A walking robot's knee is driven from a motor higher in the thigh. Two equal links join a crank to a rocker of the same size, and this is one of them.

- Pin centres are 139.52 mm apart. The pins are 10 mm across and run in bought plain bushes, 12 mm outside and 6 mm long.
- Along each pin, 6.6 mm is free between the arm and a retaining washer.
- Both links move in the same plane. Each arm has its two pins at a radius of 24.5 mm, a quarter turn apart, and turns 145°. At both ends of that travel the links' centre lines come within 10.4 mm of each other, always on the same side.
- Load along the link: 1.8 kN in steady work, 3.9 kN at the peak, push and pull.
- Indoors, dry. 400 a year.

The two links nearly touch at the ends of travel, and that sets the shape. An eye of 17 mm leaves 2.5 mm of wall round the bush and reaches 8.5 mm toward the neighbour's centre line, which leaves 1.9 mm. So the shank can't sit on the line between the pins. It runs from 1.4 mm inside that line to 6.5 outside, and passes the other link's eye with 0.5 mm to spare.

The offset of 2.55 mm adds bending. In a section of 7.9 x 6 mm, 3.9 kN gives 83 MPa direct and 160 in bending, about 240 together. That reverses with push and pull and is too much for aluminium over many cycles, so I take 42CrMo4 bought quenched and tempered.

At 6 mm thick, the link matches the bushes and keeps 0.6 mm of side play. It is milled from a block in two set-ups, with 8.5 mm radii where the shank runs into the eyes. The bores have a small chamfer on one face, where the bushes are pressed in.

CAD program (CadQuery, mm):

```python
"""Knee link."""

import math
import cadquery as cq

HIP_Z = 720
KNEE_Z = 365
KNEE_Y = 12  # the knee lies behind the leg's line, so that it folds flat

KNEE = (KNEE_Y, KNEE_Z - HIP_Z)
KNEE_DRIVE_Z = -216
KNEE_LINK_X = (29.3, 35.3)
KNEE_EYE = 17
LINK_BUSH = (10, 12)
KNEE_CENTRES = math.dist(KNEE, (0, KNEE_DRIVE_Z))
KNEE_SHANK = (-6.5, 1.4)  # a link's shank lies to the outside, and clears the other link's eyes

half = KNEE_CENTRES / 2
ends = [(0, -half), (0, half)]
thickness = KNEE_LINK_X[1] - KNEE_LINK_X[0]

# eyes and shank
link = (
    cq.Workplane("YZ", origin=(KNEE_LINK_X[0], 0, 0))
    .pushPoints(ends)
    .circle(KNEE_EYE / 2)
    .extrude(thickness)
    .moveTo(sum(KNEE_SHANK) / 2, 0)
    .rect(KNEE_SHANK[1] - KNEE_SHANK[0], KNEE_CENTRES)
    .extrude(thickness)
)

# inside corners rounded, as a cutter leaves them
link = (
    link.edges("|X")
    .edges(
        cq.selectors.BoxSelector(
            (KNEE_LINK_X[0], KNEE_SHANK[0] - 0.5, -half),
            (KNEE_LINK_X[1], KNEE_SHANK[1] + 0.5, half),
        )
    )
    .fillet(8.5)
)

# bush bores, each with a lead-in at its mouth
result = (
    link.faces(">X")
    .workplane(origin=(0, 0, 0))
    .pushPoints(ends)
    .cskHole(LINK_BUSH[1], LINK_BUSH[1] + 0.8, 90)
)
```
